The spray tank of a drone has three round openings, two for filling and one for draining, and each needs a threaded neck. The tank is HDPE, 3 mm thick, with a 44 mm hole in a flat about 52 mm across. The caps have a 50 mm thread of 2 mm pitch and seal on the neck's end with a rubber ring of 38 by 51 mm; their skirts come down to 13.4 mm below that end. A strainer 22 mm across must pass through. The joint with the tank is permanent and has to resist pesticides and daily opening by hand. That makes 600 necks a year.

To weld to the tank the neck must be HDPE too, and it needs a clean thread, so it is turned and threaded from rod in one chucking and parted off.

A 44 mm spigot, 3 mm long, fills the wall and centres the neck while it is spin welded. The flange above is 52 mm across and 3 thick. It covers the flat and gives the weld a ring of π/4 × (52² − 44²) = 603 mm².

The neck stands 17 mm above the tank. A cap's skirt then stops 3.6 mm above the tank, 0.6 clear of the flange, so the cap always closes on its seal. The thread is 11 mm long and ends in a relief, 47 mm across and 3 wide, where the tool runs out. The 38 mm bore passes the strainer easily and leaves a 4.7 mm wide end face for the seal, inside the thread's chamfer.

CAD program (CadQuery, mm):

```python
"""Tank neck."""

import cadquery as cq

TANK_WALL = 3
NECK_THREAD = 50
NECK_L = 17
NECK_BORE = 38
NECK_HOLE = 44
NECK_FLANGE, NECK_RELIEF = (52, 3), (47, 3)


def neck_profile():
    bore, r, (flange, t), (relief, w) = NECK_BORE / 2, NECK_THREAD / 2, NECK_FLANGE, NECK_RELIEF
    return [(bore, NECK_L), (r - 1.3, NECK_L), (r, NECK_L - 1.3), (r, t + w), (relief / 2, t + w), (relief / 2, t), (flange / 2, t), (flange / 2, 0), (NECK_HOLE / 2, 0), (NECK_HOLE / 2, -TANK_WALL), (bore, -TANK_WALL)]


# spin welded into the tank, whose mould can't form a thread
neck = cq.Workplane("XZ").polyline(neck_profile()).close().revolve(360, (0, 0, 0), (0, 1, 0))

result = neck
```
